The pane of a kettle's level window is pushed in from outside, and this part holds it from inside the jug. It sits in boiling water and must never work loose.

- All outlines are upright ovals with 78.5 mm between end centres; depths run inward from the steel wall's inner face.
- Pane: clear polypropylene, with a neck 20.8 mm wide that ends at depth 3 and narrows inward by 1° a side.
- Steel: curved like the jug, with a raised flat 29 mm wide round an opening of 22.4 mm.
- Rubber sleeve: fills the opening round the neck and stands 0.8 mm inside the steel. It must not be crushed.
- The squeezed seal pushes the pane outward with an estimated 140 N.
- No screws or glue in the water.
- One per kettle, 200,000 a year.

The pane is polypropylene, so this ring is too: the two can be welded ultrasonically all round the neck, with no screw or glue in the water.

It is 3 mm deep, flush with the neck's end, and 28.6 mm wide, so it stays on the steel's raised flat. The face follows the jug's curve and bears evenly.

A recess 22.8 mm wide and 1 mm deep takes the rubber sleeve with 0.2 mm to spare in depth and at each side. A band 2.9 mm wide is left to press on the steel.

Below the recess the bore has the neck's own size for 0.5 mm, which leads the neck in. From depth 1.5 to 3 it is 0.3 mm tighter at each side, and this is what melts: a bore of the neck's own size all the way would leave nothing to melt, and the ring would not weld soundly. The welding anvil must hold the ring's long sides from outside, as they are slender and would spread instead of melting. The neck's outline is about 222 mm long, so 140 N over 222 x 1.5 mm gives 0.4 N/mm² in the weld, which is low even in hot plastic.

A two-plate mould, parted along the curve, forms it without slides.

The part in CadQuery (millimetres):

```python
"""Window ring. Its bore is welded all round to the pane's neck; it is drawn as moulded, with the 0.3 a side of the shear joint that melts.

Z is the jug's axis, with z = 0 25 below the shell's foot; the window faces -Y. Offsets count outward from the shell's outside:
the steel's inner face at the window, the brief's depth 0, is at SILL - SHEET = -2.5.
"""

from math import cos, radians, sin, tan
import cadquery as cq

SHEET = 0.5
PLAY = 0.2
DRAFT = 1
SHELL_R, SHELL_Z, LEAN = 80, 25, 3.2
SIDE = ((1855, 4.4), (202, 16.3))  # radius and turn of the shell's arcs, from the foot up
WINDOW_Z = 129
WINDOW_RUN = 78.5
NECK_W = 20.8
SILL, HOLE_W = -2, 22.4  # outer side of the steel's raised flat, from the shell's outside; width of the opening
RING_W, RING_T, SLEEVE = 28.6, 3, 1.3
MELT, MELT_DEPTH = 0.3, 1.5  # shear joint: how much tighter than the neck at each side, and the depth where it starts


def contour(off):
    """The (r, z) ends and middles of the shell's tangent arcs, moved outward by off."""
    angle = radians(LEAN)
    r, z = SHELL_R + off * cos(angle), SHELL_Z + off * sin(angle)
    points = [(r, z)]
    for size, turn in SIDE:
        radius = size + off
        centre_r, centre_z = r - radius * cos(angle), z - radius * sin(angle)
        for _ in range(2):
            angle += radians(turn / 2)
            r, z = centre_r + radius * cos(angle), centre_z + radius * sin(angle)
            points.append((r, z))
    return points


def layer(inner, outer):
    """The solid of revolution between two offsets of the shell."""
    a, b = contour(outer), contour(inner)
    return (
        cq.Workplane("YZ")
        .moveTo(*a[0])
        .threePointArc(a[1], a[2])
        .threePointArc(a[3], a[4])
        .lineTo(*b[4])
        .threePointArc(b[3], b[2])
        .threePointArc(b[1], b[0])
        .close()
        .revolve(360, (0, 0), (0, 1))
    )


def oval(width, draft=0):
    """A prism of the window's outline, which has that width at the shell and narrows into the jug."""
    width += 32 * tan(radians(draft))
    return (
        cq.Workplane("ZX", origin=(0, -(SHELL_R + 5), WINDOW_Z))
        .slot2D(WINDOW_RUN + width, width)
        .extrude(40, taper=draft)
    )


ring = (
    layer(SILL - SHEET - RING_T, SILL - SHEET)
    .intersect(oval(RING_W))
    .cut(oval(NECK_W - 2 * MELT, DRAFT))
    .cut(layer(SILL - SHEET - MELT_DEPTH, 0).intersect(oval(NECK_W, DRAFT)))  # leads the neck in
    .cut(layer(SILL - SLEEVE - PLAY, 0).intersect(oval(HOLE_W + 2 * PLAY)))
)

result = ring
```
